- Two flat markers guide a robot's cameras to a docking port; this part holds them beside it.
- Datum: port axis, x outward, z up from the underside of the port's plate.
- Markers: 82 mm square centred at x = 192, and 30 mm square centred at x = 129, both on y = 0. They are bonded on and must share one plane, no higher than z = 30.
- Port plate: top at z = 12, ending at x = 146, with M5 threads at (124, ±36).
- The docking ring fills everything within 100 mm of the axis.
- An M5 × 10 screw goes in at (244, 0).
- Load: someone leaning on the outer end with 50 N.
- Dry hall; to be kept light. 20 a year.

Flatness and low mass matter more than strength here, so the arm is a 10 mm plate of 6061, hollowed from below. It runs from x = 110 to 251 and is 92 mm wide, which leaves 5 mm beside the large marker.

The pocket, 108 × 86 mm and 8.5 mm deep, leaves a 1.5 mm skin under the markers and 3 mm walls at the sides. Its 8 mm corners suit an ordinary end mill. It begins at x = 130, so the screws clamp solid metal.

Leaning with 50 N bends the arm at the plate's edge: 50 × 105 = 5,250 N mm. Skin and walls have about 160 mm³ of section modulus, so the stress is about 33 MPa, far below the yield of 6061-T6.

The end screw's thread has the full 10 mm. Two 4 mm holes at (124, ±23) stay free.

The part in build123d (millimetres):

```python
"""Marker arm."""

from build123d import *

CLEAR = {3: 3.4, 4: 4.5, 5: 5.5, 6: 6.6, 8: 9}  # ISO 273 medium
PLATE_T = 12
ARM_POCKET_X = 184
ARM_POCKET = (108, 86, 8)
ARM_POCKET_DEEP = 8.5
ARM_X, ARM_END, ARM_BULGE, ARM_W, ARM_T, ARM_SCREWS, ARM_STUD = 110, 243, 8, 92, 10, [(124, -36), (124, 36)], (244, 0)
ARM_HOLES, ARM_HOLE_D = [(124, -23), (124, 23)], 4
UP = (Align.CENTER, Align.CENTER, Align.MIN)


def drill(points, way, d, depth):
    with Locations(*[Plane(p, z_dir=way) for p in points]):
        Cylinder(d / 2, depth, align=UP, mode=Mode.SUBTRACT)


def through(spots, d, z0, z1):
    drill([(x, y, z0) for x, y in spots], (0, 0, 1), d, z1 - z0)


with BuildPart() as arm:
    with BuildSketch(Plane.XY.offset(PLATE_T)) as sketch:
        with BuildLine():
            Polyline((ARM_END, ARM_W / 2), (ARM_X, ARM_W / 2), (ARM_X, -ARM_W / 2), (ARM_END, -ARM_W / 2))
            ThreePointArc((ARM_END, -ARM_W / 2), (ARM_END + ARM_BULGE, 0), (ARM_END, ARM_W / 2))
        make_face()
        fillet(sketch.vertices(), 3)
    extrude(amount=ARM_T)
    with BuildSketch(Plane.XY.offset(PLATE_T)):
        with Locations((ARM_POCKET_X, 0)):
            RectangleRounded(*ARM_POCKET)
    extrude(amount=ARM_POCKET_DEEP, mode=Mode.SUBTRACT)
    through(ARM_SCREWS, CLEAR[5], PLATE_T, PLATE_T + ARM_T)
    through(ARM_HOLES, ARM_HOLE_D, PLATE_T, PLATE_T + ARM_T)
    through([ARM_STUD], 5, PLATE_T, PLATE_T + ARM_T)

result = arm.part
```
